Oil moves slowly through the flat tubes of a compressor's cooler and insulates itself with a thick film, so each tube needs an insert that spreads the heat into its walls. The tube's bore is 3 mm high and 83 mm wide with 1 mm corner radii, and 740 mm long; two inserts lie in it end to end. Each tube passes about 3.4 L/min and should shed 1.5 kW from oil at 95 °C. The insert must also hold the tube's thin flats together against 13 bar. It is slid in before the core is brazed in a furnace. The yearly quantity is 11,400.

I fold 0.3 mm brazing sheet into a square wave: its coating melts in the furnace and joins every crest to the tube. There are 54 walls (53 where the strip stands aside) at a pitch of 1.5 mm, 79.8 mm over all, which fits the 81 mm of flat between the corner radii. Each wall works as a tie with 1.3 × 1.5 / 0.3 = 6.5 MPa, the outermost with up to 9. The height is 2.9 mm, so the insert slides in; the brazing jig then presses the flats down onto it. Along its length the strip is lanced into six parts of 61.5 mm, and every second one stands half a pitch aside. The oil meets fresh edges there and its film starts anew. A length of 369 mm leaves 2 mm between the two inserts.

CAD program (CadQuery, mm):

```python
"""Oil turbulator."""

import cadquery as cq

CORE_L = 740
OIL_TUBE = 6
OIL_WALL = 1.5
INSERT_PLAY = 0.1  # a turbulator slides into its tube; the brazing jig then presses the flat walls down on it
TURBULATOR_L = CORE_L / 2 - 1
OIL_TURBULATOR = (0.3, 1.5, OIL_TUBE - 2 * OIL_WALL - INSERT_PLAY, 54, TURBULATOR_L)
OIL_STRIPS = 6  # the oil's turbulator is lanced and offset, so that the film on its walls starts anew at each strip


def make_fins(sizes):
    """A strip folded to a square wave along x."""
    (t, pitch, height, count, length), near, far = sizes, [], []
    for k in range(count):
        x, way = (k - (count - 1) / 2) * pitch, -1 if k % 2 else 1
        ends = k in (0, count - 1)
        near += [(x - way * t / 2, y) for y in (0 if ends else t, height)[::way]]
        far += [(x + way * t / 2, y) for y in (0, height - t)[::way]]
    return cq.Workplane("XY").polyline(far + near[::-1]).close().extrude(length)


def make_offset_fins(sizes, strips):
    """Every second strip stands half a pitch aside, between the same edges."""
    t, pitch, height, count, length = sizes
    step, edge = length / strips, ((count - 1) * pitch + t) / 2
    plain = make_fins((t, pitch, height, count, step))
    foot = cq.Workplane("XY").box(pitch / 2, t, step, centered=False).translate((-edge, 0, 0))
    excess = cq.Workplane("XY").box(pitch, height, step, centered=False).translate((edge, 0, 0))
    offset = plain.translate((pitch / 2, 0, 0)).union(foot).cut(excess)
    fin = offset
    for k in range(1, strips):
        fin = fin.union((plain if k % 2 else offset).translate((0, 0, k * step)))
    return fin


result = make_offset_fins(OIL_TURBULATOR, OIL_STRIPS)
```
